In each pole of an outdoor 72.5 kV circuit breaker, this part carries the drive's motion up to the moving contact and insulates that live contact from the earthed lever below. It joins two aluminium forks whose pins lie 1120 mm apart; each fork has a socket from 56 to 116 mm from its pin, 35 mm outside, which can be bored to suit, and the porcelain all round has a bore of 150 mm. Opening pulls with 2 kN over a 120 mm stroke, the same is to be allowed as a push in closing, and the lower pin sways 10 mm to either side; the insulation must stand a 350 kV impulse in dry SF6 at 0.4 MPa, from −30 to +40 °C, and 1200 are needed a year.

The part must be stiff in compression and must not conduct, which suits pultruded glass-epoxy: its fibres run along the load, and the bar only needs sawing and drilling.

Buckling sets the diameter. With 40 GPa along the fibres, a 25 mm rod pinned at 1120 mm buckles at π² × 40 000 × 19 175 / 1120² = 6.0 kN, three times the push. At 20 mm it would be 2.5 kN, too close to 2 kN. A thicker rod would thin the walls of the 35 mm sockets.

The length of 1007 mm fills both sockets but for half a millimetre at each end. Between the socket mouths 888 mm of bare rod remain, so the impulse puts an average of 0.39 kV/mm along it.

An 8 mm cross hole 470 mm either side of the middle takes a dowel that backs up the glue, 26 mm inside each socket's mouth. The section left there carries 2000 N / 294 mm² = 7 MPa.

The model, in OpenSCAD:

```openscad
// Insulating rod.

$fn = 96;

PLATE_T = 15;
LEG_L = 1560;
BEAM_H = 260;
BEAM_Z = LEG_L + 2 * PLATE_T;
BEAM_TOP = BEAM_Z + BEAM_H;
STROKE = 120;
TUBE_Z = 1090;
EYE_DROP = 34;
SHAFT_X = -90;
SHAFT_DROP = 124;
INNER_R = 100;
POLE_HALF = asin(STROKE / 2 / INNER_R);
POLE_SHAFT = [SHAFT_X, BEAM_TOP - SHAFT_DROP];
INNER_PIN = polar(INNER_R, POLE_HALF, POLE_SHAFT);
TUBE_PIN = [0, BEAM_TOP + TUBE_Z - EYE_DROP];
GRP_D = 25;
SOCKET_FROM = 56;
SOCKET_PIN = 90;
FORK_DOWEL_D = 8;
GRP_L = round(norm(TUBE_PIN - INNER_PIN)) - 2 * SOCKET_FROM - 1;
GRP_DOWELS = [for (side = [-1, 1]) side * (norm(TUBE_PIN - INNER_PIN) / 2 - SOCKET_PIN)];
eps = 0.1;

function polar(radius, angle, about = [0, 0]) =
    about + radius * [cos(angle), sin(angle)];

difference() {
    cylinder(d = GRP_D, h = GRP_L, center = true);
    for (z = GRP_DOWELS)
        translate([0, 0, z])
            rotate([0, 90, 0])
                cylinder(d = FORK_DOWEL_D, h = GRP_D + 2 * eps, center = true);
}
```
